Housing of a hand-operated clamping plate under coolant on a machine table; 1,000 a year. Datum: centre of the base, z up, front at −y. A fixture sits at z = 25, its studs in 16 H6 bores at x, y = ±26, each pulling up with 15 kN. M10 table screws in 16 mm sleeves, 2.5 mm proud, stand at x = ±40. A 12 mm spindle nose with a 1.5 mm O-ring leaves the front at z = 12. Two jaws slide 3.15 mm outward from z = 4 and stop at x = ±17.5; their fingers at y = ±26 are 14.8 mm wide and 11 mm high, with pads 10.8 mm wide reaching 14 mm. Two wedges, 27.6 mm wide and 17.5 mm high, slide along y from z = 4; their backs reach y = ±40.5, with a 4.6 mm block behind the rear one. A 49 × 101 × 3.6 mm cover closes the base, held by four M4 countersunk screws at x = ±18, y = ±44. A 41 × 18 × 1 mm plate glued into the front closes the O-ring's gland. Caps 17.8 mm across and 6 mm high, with 1.5 mm O-rings, cover the table screws; a 19.8 × 1.5 mm disc is glued into the centre bore. An M6 × 1 grease nipple sits in the left side at y = 13, z = 10. Outline within 120 mm square.

The bores and seating face must resist wear while thin sections carry load, so I choose 20MnCr5, case-hardened over a tough core. A slug is turned, milled, hardened and ground.

The hollows for the drive open downward and step in height to suit the pieces in them. That leaves 6.9 mm of roof over the finger pads, where the studs' reaction arrives, and 3.4 mm over the taller wedges. Their upright corners have a 3.5 mm radius for a normal end mill.

The stud bores run right through for grinding, and 4 × 1.5 mm grooves drain them to the rear. The front wall is 4.5 mm thick; the O-ring's gland is cut from outside, where a tool reaches it easily, and the 1.5 mm lip left behind it keeps the spindle in. Under each table screw's head 5.5 mm remains above the 3 mm deep sleeve seat.

CAD program (build123d, mm):

```python
"""Body."""

from build123d import *

PLAY = 0.1  # a side, on greased guides
CLEAR = 0.2  # a side, on loose fits
EDGE = 0.3  # broken edges
BODY_D, FLATS, HEIGHT, RIM_CHAMFER = 120, 108, 25, 1
GRID, STUD_D, STUD_CHAMFER = 52, 16, 0.6  # zero 52 plate: four bores 16 H6, ground right through
SMALL_GRID, SMALL_D, SMALL_SINK_D = 30, 5, 6.8
SMALL_CORE_D, SMALL_TAP_DEPTH, SMALL_DRILL_DEPTH = 4.2, 7, 8.3  # blind M5
CENTRE_D, CENTRE_DEPTH, CENTRE_CHAMFER = 20, 4.5, 0.5  # 20 H7, for a lever indicator or a probe ball of 3
BOLT_SPAN, CAP_SEAT_D, LEAD_IN = 80, 18, 0.5  # lead-ins for the O-rings
BOLT_D, BOLT_HEAD_D, BOLT_HEAD_DEPTH = 11, 17, 16.5  # for ISO 4762 M10 table bolts
SLEEVE_D, SLEEVE_DEPTH = 16, 3  # 16 H7 for centring sleeves or round slot keys
DRAIN_SPAN, DRAIN_W, DRAIN_DEPTH = 58, 4, 1.5  # coolant grooves from the stud bores to the rear
NIPPLE_D = 6
NIPPLE_PITCH = 1
NIPPLE_Y, NIPPLE_Z, NIPPLE_SEAT_D, NIPPLE_SEAT_DEPTH, NIPPLE_TAP_DEPTH = 13, 10, 12, 3.5, 12  # sunk in the left flat
NIPPLE_DRILL_DEPTH, PASSAGE_D = 15, 3  # the grease passage opens clear of the edge that the left jaw stops on
AXIS_Z = 12
PLATE_L = 41
PLATE_H = 18
PLATE_T = 1
CAP_H = 6
CAP_SEAT_DEPTH = CAP_H + CLEAR  # the caps stay under the seating face
GLAND_DEPTH = 1.2
GLAND_W = 2
SOCKET_D = 12
REAR_THREAD_D = 10
PITCH = 1.5
TURNS = 3
HEAD_D = 15
FRONT_WALL = 4.5
JOURNAL_D = SOCKET_D + 2 * PLAY
WEDGE_W = 27.6
WEDGE_L = 14
WEDGE_H = 17.5
NOSE_Y = 26.5
PIN_AHEAD = 1.3
FLANGE_R = 2.8
TRAVEL = TURNS * PITCH
WEDGE_END = NOSE_Y + WEDGE_L
FLANGE_L = PIN_AHEAD + FLANGE_R
JAW_Z = 4
JAW_H = 14
BAR_H = 11
POCKET_W, WINDOW_W, TRACK_W, CORNER_R, ROOT_R = 35, 15, 11, 3.5, 0.5  # a pad on each finger bears in its track
BLOCK_T = 4.6
ROOM, BAY_W = 0.5, 17  # round the spindle and its head
FLOOR_Z, POCKET_Z, ROOF_Z, WELL_Z = JAW_Z - PLAY, JAW_Z + BAR_H + CLEAR, JAW_Z + JAW_H + PLAY, JAW_Z + WEDGE_H + PLAY
WELL_W, WELL_START = WEDGE_W + 2 * CLEAR, NOSE_Y - FLANGE_L - TRAVEL - ROOM
HOLLOWS = {  # width, from y, to y, up to z
    "front well": (WELL_W, -WEDGE_END, -WELL_START, WELL_Z),
    "rear well": (WELL_W, WELL_START, WEDGE_END + BLOCK_T, WELL_Z),
    "head bay": (BAY_W, FRONT_WALL - FLATS / 2, -NOSE_Y, AXIS_Z + HEAD_D / 2 + ROOM),
    "trough": (REAR_THREAD_D + 2 * ROOM, -NOSE_Y, NOSE_Y, ROOF_Z),
    **{f"{end} {name}": (GRID, y - width / 2, y + width / 2, z)
       for name, width, z in (("track", TRACK_W, ROOF_Z), ("window", WINDOW_W, POCKET_Z)) for end, y in (("front", -GRID / 2), ("rear", GRID / 2))},
    "pocket": (POCKET_W, -GRID / 2, GRID / 2, POCKET_Z),
}
COVER_W = 49
COVER_L = 101
COVER_R = 6.5
RECESS_W, RECESS_L = COVER_W + 2 * ROOT_R, COVER_L + 2 * ROOT_R
SCREW_SPAN_X, SCREW_SPAN_Y = COVER_W - 2 * COVER_R, COVER_L - 2 * COVER_R
SCREW_D = 4
SCREW_CORE_D, SCREW_TAP_DEPTH, SCREW_DRILL_DEPTH = 3.3, 8, 10.5
FRONT = Plane(origin=(0, -FLATS / 2, AXIS_Z), x_dir=(1, 0, 0), z_dir=(0, -1, 0))
LEFT = Plane(origin=(-FLATS / 2, NIPPLE_Y, NIPPLE_Z), x_dir=(0, -1, 0), z_dir=(-1, 0, 0))
STUDS = GridLocations(GRID, GRID, 2, 2).locations
SMALL_HOLES = GridLocations(SMALL_GRID, SMALL_GRID, 2, 2).locations
BOLTS = GridLocations(BOLT_SPAN, 0, 2, 1).locations
SCREWS = GridLocations(SCREW_SPAN_X, SCREW_SPAN_Y, 2, 2).locations
STANDING = (Align.CENTER, Align.CENTER, Align.MIN)


def hollow_plan(width, start, end):
    with BuildSketch(mode=Mode.PRIVATE) as plan:
        with Locations((0, (start + end) / 2)):
            RectangleRounded(width, end - start, CORNER_R)
    return plan.sketch


with BuildPart() as body:
    with BuildSketch():
        Circle(BODY_D / 2)
        Rectangle(FLATS, FLATS, mode=Mode.INTERSECT)
    extrude(amount=HEIGHT)
    chamfer(body.edges().filter_by(Plane.XY), RIM_CHAMFER)

    # Top: stud bores, M5 holes, centre bore and bolt holes
    with Locations((0, 0, HEIGHT)):
        with Locations(STUDS):
            CounterSinkHole(STUD_D / 2, STUD_D / 2 + STUD_CHAMFER, counter_sink_angle=90)
        with Locations(SMALL_HOLES):
            CounterSinkHole(SMALL_D / 2, SMALL_SINK_D / 2, SMALL_TAP_DEPTH, 90)
            Hole(SMALL_CORE_D / 2, SMALL_DRILL_DEPTH)
        with Locations(BOLTS):
            CounterBoreHole(BOLT_D / 2, BOLT_HEAD_D / 2, BOLT_HEAD_DEPTH)
            CounterSinkHole(CAP_SEAT_D / 2, CAP_SEAT_D / 2 + LEAD_IN, CAP_SEAT_DEPTH, 60)
        Hole(CENTRE_D / 2, CENTRE_DEPTH)
    chamfer(body.edges(Select.LAST).sort_by(Axis.Z)[-1], CENTRE_CHAMFER)

    # Underside: cover recess, hollows for the drive, screw holes, sleeve seats and drains
    with BuildSketch(mode=Mode.PRIVATE) as recess:
        RectangleRounded(RECESS_W, RECESS_L, COVER_R + ROOT_R)
    for plan, depth in [*[(hollow_plan(*sizes), z) for *sizes, z in HOLLOWS.values()], (recess.sketch, FLOOR_Z)]:
        with BuildPart(mode=Mode.SUBTRACT) as hollow:
            extrude(plan, depth)
            fillet(hollow.edges().group_by(Axis.Z)[-1], ROOT_R)
    with Locations(SCREWS):
        Cylinder(SCREW_CORE_D / 2, FLOOR_Z + SCREW_DRILL_DEPTH, align=STANDING, mode=Mode.SUBTRACT)
        Cylinder(SCREW_D / 2, FLOOR_Z + SCREW_TAP_DEPTH, align=STANDING, mode=Mode.SUBTRACT)
    with Locations(-Plane.XY), Locations(BOLTS):
        CounterSinkHole(SLEEVE_D / 2, SLEEVE_D / 2 + EDGE, SLEEVE_DEPTH, 90)
    with BuildSketch():
        with Locations((0, -GRID / 2)), GridLocations(DRAIN_SPAN, 0, 2, 1):
            Rectangle(DRAIN_W, FLATS, align=(Align.CENTER, Align.MIN))
    extrude(amount=DRAIN_DEPTH, mode=Mode.SUBTRACT)

    # Front: recess for the plate, bore for the spindle with the gland of its O-ring
    with BuildSketch(FRONT):
        SlotOverall(PLATE_L + 2 * CLEAR, PLATE_H + 2 * CLEAR)
    extrude(amount=-PLATE_T, mode=Mode.SUBTRACT)
    with Locations(FRONT):
        CounterBoreHole(JOURNAL_D / 2, SOCKET_D / 2 + GLAND_DEPTH, PLATE_T + GLAND_W, FRONT_WALL + CORNER_R)

    # Left: seat of the grease nipple, and its passage to the pocket
    with Locations(LEFT):
        CounterBoreHole(NIPPLE_D / 2, NIPPLE_SEAT_D / 2, NIPPLE_SEAT_DEPTH, NIPPLE_TAP_DEPTH)
        Hole((NIPPLE_D - NIPPLE_PITCH) / 2, NIPPLE_DRILL_DEPTH)
        Hole(PASSAGE_D / 2, (FLATS - POCKET_W) / 2)

result = body.part
```
